A motor drives a ball screw through a floating spacer, with the same hub on both shafts. Each shaft is 8 mm, with a flat 3.5 mm from its axis. The spacer is 25 mm across, with a slot 6.05 mm wide and 5.7 mm deep in each end and a 2.6 mm web, bored 5 mm, between them. The slots cross at right angles. Each opens at 30 degrees over its first 1 mm, and is widened to 8.5 mm round the axis for the head of a screw. On the screw's side a shoulder screw (M3, shoulder 4 × 8 mm, head 7 mm) holds the spacer to the shaft's end, and its head reaches into the other slot. Torque is 0.66 N m at up to 1,875 rpm. The motor goes in blind through a 26 mm bore. 1,000 hubs a year.

Since the motor is fitted unseen, the hub must find its place on the shaft by itself and, once turned roughly in line, the slot too. Its 8 mm bore ends at a floor after 10 mm, so it stops on the shaft's end and needs no gauge. The tenon, 6 mm wide and 5.5 high, narrows at 30 degrees over its last 1.4 mm. With the slot's own lead-in it catches 1.4 mm aside, or about 6 degrees. So the fitter looks through the bore and turns the hub in line with the slot before the motor goes in.

I turn it from 7075, which holds the M4 set screws' threads well, and mill the tenon. One set screw bears on the flat and one at right angles to it. The outside is 25 mm, which passes the 26 mm bore.

A 9 mm recess in the tenon, 5 mm deep, does two jobs. On the screw's side it seats the shoulder screw so that the spacer keeps 0.1 mm of play either way. On the motor's side it clears that screw's head.

CAD program (OpenSCAD, mm):

```openscad
// Coupling hub.

$fn = 96;

eps = 0.01;

EDGE = 0.5;  // lead-in and edge break
END_D = 8;
COUPLING_D = 25;
TENON_W = 6;
TENON_H = 5.5;
HUB_M = 4;
// each hub stops on its shaft's end
HUB_BORE_L = 10;
HUB_FLOOR = 1.5;
HUB_RELIEF_D = 9;
HUB_RELIEF_L = 5;
TENON_LEAD_IN = 1.4;
COUPLING_LEAD_ANGLE = 30;
KEEP_HOLE = 3.2;
HUB_L = HUB_BORE_L + HUB_FLOOR;

// How much a lead-in of this length takes off one side.
function lead_in(length, angle) = length * tan(angle);

HUB_SEAT = TENON_H - HUB_RELIEF_L;
HUB_SCREW_AT = -HUB_FLOOR - HUB_BORE_L / 2;

flank = TENON_W / 2;
tip = TENON_W / 2 - lead_in(TENON_LEAD_IN, COUPLING_LEAD_ANGLE);

module half_section() {
    polygon([
        // outside
        [COUPLING_D / 2 - EDGE, -HUB_L],
        [COUPLING_D / 2, -HUB_L + EDGE],
        [COUPLING_D / 2, TENON_H - EDGE],
        [COUPLING_D / 2 - EDGE, TENON_H],
        // inside
        [HUB_RELIEF_D / 2, TENON_H],
        [HUB_RELIEF_D / 2, HUB_SEAT],
        [KEEP_HOLE / 2, HUB_SEAT],
        [KEEP_HOLE / 2, -HUB_FLOOR],
        [END_D / 2, -HUB_FLOOR],
        [END_D / 2, -HUB_L + EDGE],
        [END_D / 2 + EDGE, -HUB_L]
    ]);
}

// The space on both sides of the tenon.
module tenon_sides() {
    rotate([90, 0, 90])
        linear_extrude(height = 2 * COUPLING_D, center = true)
            for (side = [0, 1])
                mirror([side, 0, 0])
                    polygon([
                        [flank, 0],
                        [COUPLING_D, 0],
                        [COUPLING_D, TENON_H + eps],
                        [tip, TENON_H + eps],
                        [tip, TENON_H],
                        [flank, TENON_H - TENON_LEAD_IN]
                    ]);
}

module hub() {
    difference() {
        rotate_extrude() half_section();
        tenon_sides();
        for (turn = [0, -90])
            rotate([0, 0, turn])
                translate([0, 2, HUB_SCREW_AT])
                    rotate([-90, 0, 0])
                        cylinder(d = HUB_M, h = COUPLING_D / 2 - 2 + eps);
    }
}

hub();
```
